Between the wheels of a robot, a curved cover of 1.5 mm aluminium 5052 hangs from its upper edge, and each of its two side edges needs a stiffener that also closes the corner. Measured from the robot's centreline and the floor, the cover's inner surface runs flat at 167.5 mm height from 207 to 229.5 mm out, rises at 42° from the vertical, and curves with a radius of 98.5 mm into a wall 258 mm out, which is straight above 237 mm. Resistors hang down to 256 mm, the space is free inward to 100 mm, stones and kicks are the load, and 800 are needed a year.

An open curved sheet flexes at its free edges when it is kicked. A flat gusset set across the curve stops that, because the section can't open or close without bending the gusset in its own plane.

I cut it from the cover's own material, 1.5 mm 5052, so both weld with one setting and take the same powder coat. Its outer edge follows the cover's inner surface exactly, which leaves no gap to fill at the seam.

The straight top lies at 227 mm, well below the resistors, and reaches inward to 162 mm. From there an arc of 75 mm radius sweeps down to the cover's flat foot, which it meets 9 mm in from the edge. The metal is thus deepest at the curve and thins toward the tip. The part stays flat, so the laser alone shapes it.

The part in build123d (millimetres):

```python
"""Belly wing. Arched gusset, welded inside each edge of the belly cover."""

from math import radians, tan
from build123d import *

COVER_T = 1.5
BELLY_Y, BELLY_TOP, BELLY_ROLL_Z, BELLY_R, BELLY_ROLL, BELLY_Z = 259.5, 278, 237, 100, 42, 166
BELLY_LIP_Y = 207
WING_TOP, WING_TIP_Y = 227, 162
Z = Vector(0, 0, 1)


def outline(points, plane=Plane.XY):
    """A face through the points; a third number rounds that corner."""
    with BuildSketch(plane) as sketch:
        Polygon(*[p[:2] for p in points], align=None)
        for p in points:
            if len(p) > 2:
                fillet(sketch.vertices().sort_by_distance((p[0], p[1], 0))[0], p[2])
    return sketch.sketch


def folded(corners, t):
    """Section of a folded sheet: one face runs through the corners (u, v, inner radius), the metal lies to its left."""
    ways = [(Vector(*b[:2]) - Vector(*a[:2])).normalized() for a, b in zip(corners, corners[1:])]
    near, far = [], []
    for corner, before, after in zip(corners, ways[:1] + ways, ways + ways[-1:]):
        across = Vector(*corner[:2]) + Z.cross(before + after) * (t / (1 + before.dot(after)))
        radii = [(r + t, r) if before.cross(after).Z > 0 else (r, r + t) for r in corner[2:]]
        near.append((*corner[:2], *[r[0] for r in radii]))
        far.append((across.X, across.Y, *[r[1] for r in radii]))
    return near + far[::-1]


BELLY_APEX_Z = BELLY_ROLL_Z - BELLY_R * tan(radians(BELLY_ROLL / 2))
BELLY_HEEL_Y = BELLY_Y - (BELLY_APEX_Z - BELLY_Z) * tan(radians(BELLY_ROLL))
BELLY_SECTION = folded([(BELLY_LIP_Y, BELLY_Z), (BELLY_HEEL_Y, BELLY_Z, COVER_T), (BELLY_Y, BELLY_APEX_Z, BELLY_R - COVER_T), (BELLY_Y, BELLY_TOP)], COVER_T)

foot = (BELLY_LIP_Y + 9, BELLY_Z + COVER_T)
with BuildPart() as wing:
    with BuildSketch(Plane.YZ):
        add(outline([*BELLY_SECTION[4:7], (WING_TIP_Y, foot[1]), (WING_TIP_Y, BELLY_TOP)]))
        with BuildLine():
            Polyline((WING_TIP_Y, WING_TOP - 1.5), (WING_TIP_Y, WING_TOP), (BELLY_Y, WING_TOP), (BELLY_Y, foot[1]), foot)
            RadiusArc(foot, (WING_TIP_Y, WING_TOP - 1.5), -75)
        make_face(mode=Mode.INTERSECT)
    extrude(amount=COVER_T / 2, both=True)

result = wing.part
```
